Each of a drone's two legs hangs from the hub's flat underside, and this piece joins them. Datum: the leg's root on that underside, x outward, y forward, z up.

Hub side: four M3 bolts, which also clamp the two arms beside the leg between the hub's two plates, come down at (-16.9, ±14.5) and (22.1, ±37.0), with nuts below.

Leg side: the leg leans outward by 23° from the datum. Its upper end is a tang 16 mm wide in y, cut on 22 mm round from 10.5 to 48 mm down the leg, and crossed by two M4 bolts along y, 17 and 37 mm down the leg.

A hard landing pushes up with 250 N at the skid, 365 mm down the leg. A landing on one end of the skid gives 90 N there, 151 mm fore or aft.

A crew must be able to unbolt the leg and leave the hub closed. 200 a year.

The long leg makes the load. Across it act 250 x sin 23° = 98 N, and about the upper M4 bolt the lower one must answer with 98 x 348 / 20 = 1,700 N. I mill the bracket from 6061: a flange with two cheeks that take the tang between them.

The cheeks are 3.5 mm thick, so that bolt presses on 28 mm² with 61 MPa. They stand 16.1 mm apart, 0.1 mm more than the tang, and hold it against a landing on one end of the skid.

The flange is 4 mm thick and reaches 5 mm past the bolt centres. The load tries to pull its inner edge off the hub, with about 330 N in each inner bolt. There the cheeks run into the flange with a 7.5 mm radius.

The M4 holes, 4.2 mm, are drilled through both cheeks in line. Those two bolts free the leg and leave the hub's nuts alone.

CAD program (CadQuery, mm):

```python
"""Leg bracket."""

import math
import cadquery as cq

arm_bearings = [30 + 60 * k for k in range(6)]
m3_clear = 3.4
m4_clear = 4.2
clamp_stations, clamp_bolt_y = (55, 100), 15
leg_root = 72
leg_lean = 23
bracket_t, bracket_edge = 4, 5  # the flange lies on the clamp bolts of the two arms beside it, which lead a landing into both plates
cheek_heel, cheek_blend, cheek_t, cheek_r = -10, 7.5, 3.5, 8
leg_bolts, tang_w, tang_end, tang_play = (17, 37), 16, 48, 0.1


def turned(point, angle):
    c, s = math.cos(math.radians(angle)), math.sin(math.radians(angle))
    return (point[0] * c - point[1] * s, point[0] * s + point[1] * c)


leg_holes = [turned((r, -y * clamp_bolt_y), y * arm_bearings[0]) for y in (1, -1) for r in clamp_stations[::y]]
bracket_bolts = [(x - leg_root, y) for x, y in leg_holes]
leg_bolt_places = [turned((0, -s), leg_lean) for s in leg_bolts]  # x, z in the bracket


def bracket_flange():
    return cq.Workplane("XY").polyline(bracket_bolts[::-1]).close().offset2D(bracket_edge).extrude(-bracket_t)


def cheek_outline():
    """The cheek's side view, x across and z up, on a strip of the flange."""
    inner, outer = bracket_bolts[0][0] - bracket_edge, bracket_bolts[1][0] + bracket_edge
    centre, corners = leg_bolt_places[1], [(cheek_heel, -bracket_t), (outer, -bracket_t)]
    touches = []
    for corner, way in zip(corners, (1, -1)):
        toward = math.atan2(corner[1] - centre[1], corner[0] - centre[0]) + way * math.acos(cheek_r / math.dist(corner, centre))
        touches.append((centre[0] + cheek_r * math.cos(toward), centre[1] + cheek_r * math.sin(toward)))
    return (
        cq.Workplane("XZ")
        .polyline([touches[0], corners[0], (inner, -bracket_t), (inner, 0), (outer, 0), corners[1], touches[1]])
        .threePointArc((centre[0], centre[1] - cheek_r), touches[0])
        .close()
    )


fork = tang_w + tang_play
tang_space = cq.Workplane("XY").box(2 * leg_root, fork, tang_end, centered=(True, True, False)).translate((0, 0, -tang_end))
cheeks = (
    cheek_outline()
    .pushPoints(leg_bolt_places)
    .circle(m4_clear / 2)
    .extrude(fork / 2 + cheek_t, both=True)
    .edges("|Y")
    .edges(cq.selectors.NearestToPointSelector((cheek_heel, 0, -bracket_t)))
    .fillet(cheek_blend)
    .cut(tang_space)
)

result = bracket_flange().union(cheeks).pushPoints(bracket_bolts).hole(m3_clear, bracket_t + 1)
```
